- Sits at each end of a magnet rotor. It stops the magnets from creeping lengthwise and is the plane in which the rotor is balanced.
- Shaft seat: 46.05 mm, ground steel. The plate must stay tight at 145 °C, where the winding's thermistors trip.
- Magnets: on the core between radii 53.5 and 57.5 mm, ending 0.1 mm short of the core's face.
- Stator bore: radius 59 mm. Fixed screw heads stand 17 mm from the core's face.
- Top speed 4,500 rpm; the finished rotor may keep 33 g·mm of unbalance in each plane. Correction must be quick and reversible.
- The plate must not short-circuit the magnets' field.
- Two per motor, 4,000 a year.

Steel would lead the field round the magnets' ends, so the plate is aluminium, 6061-T6 for strength in a shrink fit. Laser cutting from 8 mm sheet needs no tool at 4,000 a year; only the bore is turned.

The bore is 45.93 H7, up to 0.12 tight. The bore's tolerance takes 0.025. At 145 °C the aluminium outgrows the shaft by 46 × 11.5×10⁻⁶ × 125 = 0.066 mm, which leaves 0.029 for the shaft's own tolerance. Heated to 180 °C the bore opens by 0.17 and slides on over a 1 mm lead-in.

The outside is 115, level with the magnets, so it covers their ends and clears the stator by 1.5.

Twelve M6 threads on a 96 circle take short set screws. One screw is a coarse step, but screws at different angles combine into smaller corrections. The 8 thickness takes a 6 long screw without letting it stand out.

The model, in OpenSCAD:

```openscad
// Rotor end plate. Stops the magnets, and carries the balancing screws.
//
// Z = 0 is the face with the lead-in, which goes onto the shaft first. Both plates go on from the rear,
// so the core's face is at Z = 8 for the front plate and at Z = 0 for the rear one.

$fn = 192;
eps = 0.01;

LEAD_IN = 1;                   // chamfer at the bore's leading end
ROTOR_BORE = 46;               // the core's bore
ROTOR_PRESS = 0.05;            // how much larger the shaft seat is
END_PLATE_D = 115;
END_PLATE_T = 8;
END_PLATE_PRESS = 0.12;        // shrunk on at 180 C; the loosest fit is still tight at 145 C
END_PLATE_BORE = ROTOR_BORE + ROTOR_PRESS - END_PLATE_PRESS;
BALANCE_PCD = 96;
BALANCE_HOLES = 12;
BALANCE_D = 6;

// The (radius, height) section of the plate, to be revolved about Z.
module half_section() {
    r = END_PLATE_BORE / 2;
    polygon([
        [r + LEAD_IN, 0],
        [END_PLATE_D / 2, 0],
        [END_PLATE_D / 2, END_PLATE_T],
        [r, END_PLATE_T],
        [r, LEAD_IN]
    ]);
}

module balance_holes() {
    for (i = [0 : BALANCE_HOLES - 1])
        rotate([0, 0, i * 360 / BALANCE_HOLES])
            translate([BALANCE_PCD / 2, 0, -eps])
                cylinder(d = BALANCE_D, h = END_PLATE_T + 2 * eps);
}

difference() {
    rotate_extrude() half_section();
    balance_holes();
}
```
